- Carries the fixed end of the return spring that pulls a jaw crusher's swinging jaw back.
- Datum: the axis of the spring's rod, which is level and 120 mm above the foundation.
- Above: the underside of a welded beam, sloping at 30 degrees. It is 179 mm above the axis at the part's rear face and falls toward the front.
- Spring seat: pressed in from the rear, on a spigot of 135 mm diameter, 30 mm long. The seat's disc is 216 mm across.
- Two gussets, 40 mm thick, brace the rear face 135 mm to each side of the axis. They are welded on with fillets of 10 mm throat.
- Force: 16 to 24 kN toward the front at each turn, 250 turns a minute; 35 kN if the spring is wound right in.
- Wet, dusty place under the machine. 40 a year.

The spring pushes square to a plate that hangs from the beam, so the plate bends at its top. I make it of S355, 360 mm wide and 40 mm thick. Even without the gussets, 35 kN × 179 mm on a section modulus of 96 000 mm³ is 65 MPa, and 45 MPa at the working 24 kN.

The width leaves 112 mm of metal on each side of the 135 mm bore and gives the gussets and their welds a place outside the spring's disc. These welds have legs of 14 mm. With the gussets 135 mm from the axis, only 7 mm is free between gusset and disc, so the inner beads would hold the seat off the plate; a plate 320 mm wide would also leave only 5 mm between gusset and edge. I therefore ask the gussets' designer to move them out by 10 mm, to 145 mm from the axis. That leaves 17 mm to the disc and, on this plate, 15 mm to the edge. The model below leaves out the gussets. The bottom edge is 100 mm below the axis, clear of the ground, with 25 mm corners. The 40 mm thickness is also 10 mm more than the spigot needs.

The outline is flame cut with the hole left small. The top is bevelled to the beam's 30 degrees, so the plate hangs plumb and the weld has no wedge-shaped gap to fill. The bore is finished to H7 after welding, which would otherwise spoil the press fit.

The part in OpenSCAD (millimetres):

```openscad
// Spring bracket. It hangs under the beam's bed, to whose slope its top is bevelled; the origin is on the tension rod's axis, in the rear face.
// y is up, and z runs along the rod to the front.

$fn = 180;
eps = 1;

PLATE_T = 40;
WINDOW = [512, 245];
SKIM = 5;                       // milled off the seating faces after welding
WAY_Z = -130;                   // the milled way that the toggle block slides on
BED_Z = WAY_Z + SKIM;
BED_T = 50;
// the spring bracket hangs plumb under the bed, to so far below the rod
BRACKET_X = -125;
BRACKET_W = 360;                // room for the welds on both sides of gussets that stand 145 from the axis
BRACKET_FOOT = 100;
BRACKET_CORNER = 25;
TOGGLE_L = 400;
// the toggle is the strut between beam and jaw; the beam slopes like the middle of its swing, and is placed from its rear end
TOGGLE_SLOPE = 26;
SEAT_SLOPE = 30;
ROLL_RISE = [1.5, 2.5];         // the middle of the toggle's front and rear end stands so far off its seat
TOGGLE_FRONT = [375, WINDOW[1]];    // where the toggle meets the jaw
TOGGLE_REAR = swung([-TOGGLE_L - ROLL_RISE[0] - ROLL_RISE[1], 0], -TOGGLE_SLOPE, TOGGLE_FRONT);
ROD_PIN = [240, 120];
SPRING_SPIGOT = [135, 30];

// A point of a side view that is turned by angle and set at origin.
function swung(point, angle, origin = [0, 0]) =
    origin + [point[0] * cos(angle) - point[1] * sin(angle),
              point[0] * sin(angle) + point[1] * cos(angle)];

// A point of the rear beam's own axes in the side view.
function on_beam(point) = swung(point, -SEAT_SLOPE, TOGGLE_REAR);

// Height of the rear beam's underside.
function under_bed(x) =
    let (edge = on_beam([0, BED_Z - BED_T]))
    edge[1] + (edge[0] - x) * tan(SEAT_SLOPE);

top = under_bed(BRACKET_X) - ROD_PIN[1];
low = under_bed(BRACKET_X + PLATE_T) - ROD_PIN[1];

module outline() {
    difference() {
        hull() {
            for (side = [-1, 1])
                translate([side * (BRACKET_W / 2 - BRACKET_CORNER), BRACKET_CORNER - BRACKET_FOOT])
                    circle(r = BRACKET_CORNER);
            translate([-BRACKET_W / 2, 0])
                square([BRACKET_W, top + eps]);
        }
        circle(d = SPRING_SPIGOT[0]);
    }
}

module bevel() {
    run = eps * tan(SEAT_SLOPE);
    rotate([90, 0, 90])
        linear_extrude(height = BRACKET_W + 2 * eps, center = true)
            polygon([
                [top + run, -eps],
                [top + 2 * eps, -eps],
                [top + 2 * eps, PLATE_T + eps],
                [low - run, PLATE_T + eps]
            ]);
}

module bracket() {
    difference() {
        linear_extrude(height = PLATE_T) outline();
        bevel();
    }
}

bracket();
```
